This part carries the works of a small servo, 40.1 x 20 mm in plan, between covers that meet it at heights 5.6 and 13 mm (heights from the servo's underside, x from its middle; 50,000 a year). At x = -9.8 a 15 x 13 motor hangs from height 14.4 by a 4.5 pilot and two M1.6 screws 11 apart; its 3.84 pinion reaches 17.1 and drives a 15.4 wheel on a 2 x 14 pin at x = -0.8, while a 2 x 8 pin stands above the motor inside a turning cup of 7.2 bore, roof at 20.95, both pins ending at 26.3. At x = 10.2 come an 8 x 2.5 bearing from height 13, a 10 mm square sensor from 9.8 down to 6.5 with two 1.7 screws 12.6 apart, and a stop pin striking at 5.6 radius, 95 degrees either way, with a share of 161 N; four 2 mm case screws pass on 35.2 x 15.1, and a 6.2 x 3.2 rubber lead relief crosses the lower seam. A 0.8 control board has its underside at 3.6; it lies on this part while it is wired, located by two 1.4 holes at x = -1.4, 14.2 apart.

The motor, both pins and the lower bearing are located from one 1.2 mm deck. I mould it in PA6-GF30, cored from both sides, with 0.6 degrees of draft.

The pin above the motor needs support over a turning pinion, so a hood bridges it, open toward the wheel. The room under its cap narrows upward from 4.4 to 4.3 mm, so the lower core forms it through the pilot hole. The hood holds its pin 2.4 mm deep; the centre pin stands 3.4 mm deep.

Crush ribs, 0.04 mm proud, grip the bearing and the motor's pilot. Eight more beside the raised deck centre the top cover. A cradle 6.4 mm deep surrounds the motor.

The sensor hangs under the bearing from a tube, tied to the side walls by ribs and screw bosses. Buttresses 2.8 mm high take the stop pin's lower end, cut away where the first wheel slides in.

CAD program (build123d, mm):

```python
"""Middle case."""

from math import cos, radians, sin, tan
from typing import NamedTuple
from build123d import *

LENGTH = 40.1
WIDTH = 20
LOWER_SEAM = 5.6
UPPER_SEAM = 13
CORNER_R = 1.1
SEAM_BREAK = 0.1
DRAFT = 0.6
WALL = 1.1
SPIGOT_WALL, SPIGOT_PLAY = 0.85, 0.1  # the middle case enters both covers
LEAD_IN = 0.3
CRUSH, CRUSH_RIB_R, SEAT_RIBS = 0.04, 0.3, 8  # crush ribs take the play out of the moulded seats
GUIDE_X, GUIDE_Y, GUIDE_L = 13.5, 3.8, 2  # eight of them, beside the stiff corner posts, centre the top cover on the deck
SCREW_PITCH_X, SCREW_PITCH_Y = 35.2, 15.1
SCREW_HOLE_D = 2.2
POST_R = 2


class Teeth(NamedTuple):
    module: float
    count: int
    shift: float
    thinning: float = 0.05  # in modules

    @property
    def pitch_d(self):
        return self.module * self.count

    @property
    def tip_d(self):
        return self.pitch_d + 2 * self.module * (1 + self.shift)

    @property
    def root_d(self):
        return self.tip_d - 4.5 * self.module

    @property
    def backlash(self):
        return self.thinning * self.module


SHIFT = 0.4
MOTOR_PINION, WHEEL_1 = Teeth(0.3, 10, SHIFT), Teeth(0.3, 50, -SHIFT, 0.12)  # the fastest mesh bears 0.07 of error in its centres
PINION_3, OUTPUT_WHEEL = Teeth(0.5, 12, SHIFT), Teeth(0.5, 32, -SHIFT)
OUTPUT_X = 10.2
CENTRE_X = OUTPUT_X - (PINION_3.pitch_d + OUTPUT_WHEEL.pitch_d) / 2
MOTOR_X = CENTRE_X - (MOTOR_PINION.pitch_d + WHEEL_1.pitch_d) / 2
DECK_UNDER = 14.4
DECK_TOP = 15.6
THRUST_D = 4
THRUST_TOP = 15.7
EDGE_BREAK = 0.1
PIN_D, CENTRE_PIN_L, SECOND_PIN_L, PIN_TOP = 2, 14, 8, 26.3
HOOD_D, HOOD_CAP_D, HOOD_CEILING, HOOD_TOP, HOOD_CLEAR = 6.6, 4.2, 17.3, 20.7, 0.3
HOOD_ROOM_D, GEAR_1_SLIDE = 4.4, 1  # gear 1 is lowered beside the hood and slid under it
STOP_RADIUS = 5.6
STOP_ANGLE = 95
STOP_PIN_D = 2.06  # its three ridges are drawn as one round, as driven
DECK_STOP_X, DECK_STOP_Y, DECK_STOP_T, DECK_STOP_TOP = 5, 4.3, 2.8, 18.4


class Bearing(NamedTuple):
    bore: float
    outside: float
    width: float
    inner_land: float
    outer_land: float


LOWER_BEARING, LOWER_BEARING_Z = Bearing(5, 8, 2.5, 5.9, 7.1), 13  # MR85ZZ
MOTOR_PILOT_D = 4.5
MOTOR_SCREW_PITCH = 11
MOTOR_HOLE_D = 1.8
CRADLE_BORE, CRADLE_D, CRADLE_END_X, CRADLE_Z = 15.2, 17.2, -4, 8
POT_W = 10
POT_T = 3.3
POT_TOP = 9.8
POT_PILOT_D = 7
POT_PLAY = 0.1
POT_TUBE_D, POT_RIB_PITCH, POT_RIB_T, POT_RIB_Z = 10, 6.4, 1, 7.6
POT_SCREW_L = 7
POT_SCREW_PILOT_D = 1.4
POT_BOSS_W = 3.4
POT_SCREW_HEAD_D = 5
POT_BITE, POT_LEDGE_SHY = 1.2, 0.05  # each of two heads bears this far on the potentiometer's back, and as far on a ledge in the wall
BOARD_Z = 3.6
BOARD_T = 0.8
PEG_X = -1.4
PEG_Y = 7.1
PEG_D = 1.2
PEG_Z = 2.6
PEG_RIB_T = 2
PEG_RIB_Z = 4.5
RELIEF_NECK_W = 6.2
RELIEF_NECK_T = 3.2
RELIEF_LIP = 0.6
RELIEF_R = 0.8
NOTCH_W = 6
NOTCH_T = 2.8
BASE = (Align.CENTER, Align.CENTER, Align.MIN)
HANG = (Align.CENTER, Align.CENTER, Align.MAX)
SCREWS = [(i * SCREW_PITCH_X / 2, j * SCREW_PITCH_Y / 2) for i in (-1, 1) for j in (-1, 1)]
MOTOR_SCREWS = [(MOTOR_X, j * MOTOR_SCREW_PITCH / 2) for j in (-1, 1)]
POT_SCREW_Y = POT_W / 2 + POT_SCREW_HEAD_D / 2 - POT_BITE
POT_SCREWS = [(OUTPUT_X, j * POT_SCREW_Y) for j in (-1, 1)]
PEGS = [(PEG_X, j * PEG_Y) for j in (-1, 1)]
STOP_PIN_X, STOP_PIN_Y = OUTPUT_X + STOP_RADIUS * cos(radians(STOP_ANGLE)), STOP_RADIUS * sin(radians(STOP_ANGLE))  # at its stop
BOARD_TOP = BOARD_Z + BOARD_T
POT_Z = POT_TOP - POT_T
SPIGOT_Z = BOARD_TOP + 0.2


def level(z):
    return Plane.XY.offset(z)


def corner_posts(radius):
    """The four corners of the case, each rounded about its screw."""
    reach = 10
    with BuildSketch() as posts:
        with GridLocations(SCREW_PITCH_X + reach, SCREW_PITCH_Y + reach, 2, 2):
            RectangleRounded(reach + 2 * radius, reach + 2 * radius, radius)
    return posts.sketch


def room(inset=0):
    """The inside of a cover, between its walls and corner posts, or an outline that far within it."""
    with BuildSketch() as inside:
        Rectangle(LENGTH - 2 * (WALL + inset), WIDTH - 2 * (WALL + inset))
        add(corner_posts(POST_R + inset), mode=Mode.SUBTRACT)
        fillet(inside.vertices().group_by(Axis.X)[0] + inside.vertices().group_by(Axis.X)[-1]
               + inside.vertices().group_by(Axis.Y)[0] + inside.vertices().group_by(Axis.Y)[-1], 0.6 - inset / 3)
    return inside.sketch


def drafted(sketch, z0, z1):
    """The sketch drawn from z0 to z1, its sides leaning in by the mould's draft."""
    with BuildPart() as prism:
        with BuildSketch(level(z0)):
            add(sketch)
        extrude(amount=z1 - z0)
        draft(prism.faces().filter_by(Plane.XY, reverse=True), level(z0), DRAFT if z1 > z0 else -DRAFT)
    return prism.part


def seat(x, y, mouth, diameter, depth, way):
    """A round seat with a lead-in, sunk from its mouth along +z (way 1) or -z (way -1)."""
    r = diameter / 2
    with BuildPart() as tool:
        with BuildSketch(Plane((x, y, mouth), x_dir=(1, 0, 0), z_dir=(0, -way, 0))):
            Polygon((0, 0), (r + LEAD_IN / 2, 0), (r, LEAD_IN), (r, depth), (0, depth), align=None)
        revolve(axis=Axis((x, y, 0), (0, 0, 1)))
    return tool.part


def ribbed_seat(x, mouth, diameter, depth, way):
    """A seat on a shaft line, size for size, with crush ribs that grip and centre its part where the moulding comes out wide."""
    with BuildPart() as tool:
        add(seat(x, 0, mouth, diameter, depth, way))
        with BuildSketch(level(mouth + way * LEAD_IN)):
            with Locations((x, 0)), PolarLocations(diameter / 2 - CRUSH + CRUSH_RIB_R, SEAT_RIBS):
                Circle(CRUSH_RIB_R)
        extrude(amount=way * depth, mode=Mode.SUBTRACT)
    return tool.part


def peg(radius, length, way):
    """A drafted peg or crush rib with a lead-in, standing along +z (way 1) or -z (way -1)."""
    tip = radius - length * tan(radians(DRAFT))
    with BuildPart() as pin:
        with BuildSketch(Plane((0, 0, 0), x_dir=(1, 0, 0), z_dir=(0, -way, 0))):
            Polygon((0, 0), (radius, 0), (tip, length - LEAD_IN), (tip - LEAD_IN / 2, length), (0, length), align=None)
        revolve(axis=Axis.Z)
    return pin.part


def relief_notch():
    """The opening in the lower seam that grips the strain relief's neck."""
    with BuildPart() as notch:
        with BuildSketch(Plane.YZ.offset(LENGTH / 2)):
            with Locations((0, LOWER_SEAM)):
                RectangleRounded(NOTCH_W, NOTCH_T, RELIEF_R)
        extrude(amount=2 * WALL, both=True)
    return notch.part


def outer_wall():
    """The middle case between the seams, as one solid."""
    with BuildPart() as wall:
        with BuildSketch(level(LOWER_SEAM)):
            RectangleRounded(LENGTH, WIDTH, CORNER_R)
        extrude(amount=UPPER_SEAM - LOWER_SEAM, taper=DRAFT)
        chamfer(wall.faces().sort_by(Axis.Z)[-1].edges(), SEAM_BREAK)
    return wall.part


with BuildPart() as case:
    add(outer_wall())

    # The raised deck and the lower spigot locate the covers
    add(drafted(room(SPIGOT_PLAY), UPPER_SEAM, DECK_TOP))
    chamfer(case.faces().sort_by(Axis.Z)[-1].edges(), LEAD_IN)
    with BuildSketch(level(LOWER_SEAM)):
        add(room(SPIGOT_PLAY))
    extrude(amount=SPIGOT_Z - LOWER_SEAM)
    chamfer(case.faces().sort_by(Axis.Z)[0].edges(), LEAD_IN / 2)
    add(drafted(room(SPIGOT_PLAY + SPIGOT_WALL), SPIGOT_Z, DECK_UNDER), mode=Mode.SUBTRACT)
    guide, inset = peg(CRUSH_RIB_R, GUIDE_L, 1), WALL - CRUSH + CRUSH_RIB_R
    with Locations(level(UPPER_SEAM)):
        with GridLocations(2 * GUIDE_X, WIDTH - 2 * inset, 2, 2):
            add(guide)
        with GridLocations(LENGTH - 2 * inset, 2 * GUIDE_Y, 2, 2):
            add(guide)

    # Motor pocket
    with BuildSketch(level(DECK_UNDER)):
        with Locations((MOTOR_X, 0)):
            Circle(CRADLE_D / 2)
        with Locations((CRADLE_END_X, 0)):
            Rectangle(LENGTH / 2, WIDTH, align=(Align.MAX, Align.CENTER))
        add(room(SPIGOT_WALL / 2), mode=Mode.INTERSECT)
    extrude(amount=CRADLE_Z - DECK_UNDER, taper=DRAFT)
    with BuildSketch(level(DECK_UNDER)):
        with Locations((CENTRE_X + 0.2, 0)):
            Circle(THRUST_D / 2)
    extrude(amount=PIN_TOP - CENTRE_PIN_L - WALL - DECK_UNDER, taper=DRAFT)
    with Locations((MOTOR_X, 0, DECK_UNDER)):
        depth = DECK_UNDER - CRADLE_Z
        Cone(CRADLE_BORE / 2 + depth * tan(radians(DRAFT)), CRADLE_BORE / 2, depth, align=HANG, mode=Mode.SUBTRACT)

    # Hood over the motor pinion, open toward the first wheel
    with BuildSketch(level(DECK_TOP)):
        with Locations((MOTOR_X, 0)):
            Circle(HOOD_D / 2)
        with Locations((CENTRE_X, 0)):
            Circle(WHEEL_1.tip_d / 2 + HOOD_CLEAR, mode=Mode.SUBTRACT)
    extrude(amount=HOOD_TOP - DECK_TOP, taper=DRAFT)
    with Locations((MOTOR_X, 0, HOOD_CEILING)):
        Cylinder(HOOD_CAP_D / 2, HOOD_TOP - HOOD_CEILING, align=BASE)
    add(ribbed_seat(MOTOR_X, DECK_UNDER, MOTOR_PILOT_D, DECK_TOP - DECK_UNDER, 1), mode=Mode.SUBTRACT)
    with Locations((MOTOR_X, 0, DECK_TOP)):
        Cone(HOOD_ROOM_D / 2, HOOD_CAP_D / 2 + 0.05, HOOD_CEILING - DECK_TOP, align=BASE, mode=Mode.SUBTRACT)
    with Locations(level(DECK_TOP)), Locations(MOTOR_SCREWS):
        Hole(MOTOR_HOLE_D / 2, depth=DECK_TOP - DECK_UNDER)

    # Pin seats
    with Locations((CENTRE_X, 0, DECK_TOP)):
        Cylinder(THRUST_D / 2, THRUST_TOP - DECK_TOP, align=BASE)
    add(seat(CENTRE_X, 0, THRUST_TOP, PIN_D, THRUST_TOP - PIN_TOP + CENTRE_PIN_L, -1), mode=Mode.SUBTRACT)
    add(seat(MOTOR_X, 0, HOOD_TOP, PIN_D, HOOD_TOP - PIN_TOP + SECOND_PIN_L, -1), mode=Mode.SUBTRACT)

    # Stop buttresses, clear of the first wheel on its way in
    with BuildSketch(level(DECK_TOP)):
        with Locations((DECK_STOP_X, DECK_STOP_Y)):
            Rectangle(STOP_PIN_X - PIN_D / 4 - DECK_STOP_X, DECK_STOP_T, align=(Align.MIN, Align.MIN))
        with Locations((STOP_PIN_X, STOP_PIN_Y)):
            Circle(STOP_PIN_D / 2, mode=Mode.SUBTRACT)
        with Locations((CENTRE_X + GEAR_1_SLIDE, 0)):
            Circle(WHEEL_1.tip_d / 2 + HOOD_CLEAR, mode=Mode.SUBTRACT)
        mirror(about=Plane.XZ)
    extrude(amount=DECK_STOP_TOP - DECK_TOP)

    # Tube for the lower bearing and the potentiometer, tied to the walls by the ribs that clock it
    wall_y = WIDTH / 2 - WALL - SPIGOT_WALL / 2
    with BuildSketch(level(DECK_UNDER)):
        with Locations((OUTPUT_X, 0)):
            Circle(POT_TUBE_D / 2)
    extrude(amount=POT_TOP - DECK_UNDER, taper=DRAFT)
    with BuildSketch(level(DECK_UNDER)):
        with Locations((OUTPUT_X, 0)), GridLocations(POT_RIB_PITCH, 0, 2, 1):
            Rectangle(POT_RIB_T, 2 * wall_y)
    extrude(amount=POT_RIB_Z - DECK_UNDER, taper=DRAFT)
    with BuildSketch(level(DECK_UNDER)):  # the bosses of its two screws, which are also its seat
        with Locations((OUTPUT_X, 0)):
            Rectangle(POT_BOSS_W, 2 * wall_y)
    extrude(amount=POT_TOP - DECK_UNDER, taper=DRAFT)
    with Locations((OUTPUT_X, 0, POT_TOP)):
        Box(POT_W + 2 * POT_PLAY, POT_W + 2 * POT_PLAY, POT_T, align=HANG, mode=Mode.SUBTRACT)
    with Locations((OUTPUT_X, 0, POT_TOP)), GridLocations(POT_RIB_PITCH, POT_W + 2 * (CRUSH_RIB_R - CRUSH), 2, 2):
        add(peg(CRUSH_RIB_R, POT_TOP - POT_RIB_Z - EDGE_BREAK, -1))
    add(seat(OUTPUT_X, 0, POT_TOP, POT_PILOT_D + POT_PLAY, LOWER_BEARING_Z - POT_TOP, 1), mode=Mode.SUBTRACT)
    add(ribbed_seat(OUTPUT_X, DECK_TOP, LOWER_BEARING.outside, DECK_TOP - LOWER_BEARING_Z, -1), mode=Mode.SUBTRACT)

    # Ledges and room for the heads of those screws, and their pilot holes
    ledge_y, ledge_z = POT_SCREW_Y + POT_SCREW_HEAD_D / 2 - POT_BITE, POT_Z + POT_LEDGE_SHY
    with BuildSketch(level(POT_TOP)):
        with Locations((OUTPUT_X, 0)), GridLocations(0, wall_y + ledge_y, 1, 2):
            Rectangle(POT_BOSS_W - 2 * EDGE_BREAK, wall_y - ledge_y)
    extrude(amount=ledge_z - POT_TOP, taper=DRAFT)
    with Locations((OUTPUT_X, 0, ledge_z)):
        Box(POT_SCREW_HEAD_D + 2 * POT_PLAY, WIDTH - 2 * WALL, ledge_z - SPIGOT_Z, align=HANG, mode=Mode.SUBTRACT)
    for x, y in POT_SCREWS:
        add(seat(x, y, POT_TOP, POT_SCREW_PILOT_D, POT_SCREW_L - POT_T + 0.7, 1), mode=Mode.SUBTRACT)

    # Two ribs with pegs, on which the board lies while it is wired
    rib_y = PEG_Y - PEG_RIB_T / 2
    with BuildSketch(level(DECK_UNDER)):
        with Locations((PEG_X, 0)), GridLocations(0, wall_y + rib_y, 1, 2):
            Rectangle(PEG_RIB_T, wall_y - rib_y)
    extrude(amount=PEG_RIB_Z - DECK_UNDER, taper=DRAFT)
    with Locations(level(PEG_RIB_Z)), Locations(PEGS):
        add(peg(PEG_D / 2, PEG_RIB_Z - PEG_Z, -1))

    # Screw holes, and the notch for the strain relief with room for its inner flange
    with BuildSketch(level(LOWER_SEAM)):
        with Locations(SCREWS):
            Circle(SCREW_HOLE_D / 2 + 0.08)
    extrude(amount=UPPER_SEAM - LOWER_SEAM, taper=DRAFT, mode=Mode.SUBTRACT)
    add(relief_notch(), mode=Mode.SUBTRACT)
    with Locations((LENGTH / 2 - WALL, 0, LOWER_SEAM)):
        Box(2 * WALL, RELIEF_NECK_W + 2 * RELIEF_LIP + 0.2, RELIEF_NECK_T + 2 * RELIEF_LIP + 0.2,
            align=(Align.MAX, Align.CENTER, Align.CENTER), mode=Mode.SUBTRACT)

result = case.part
```
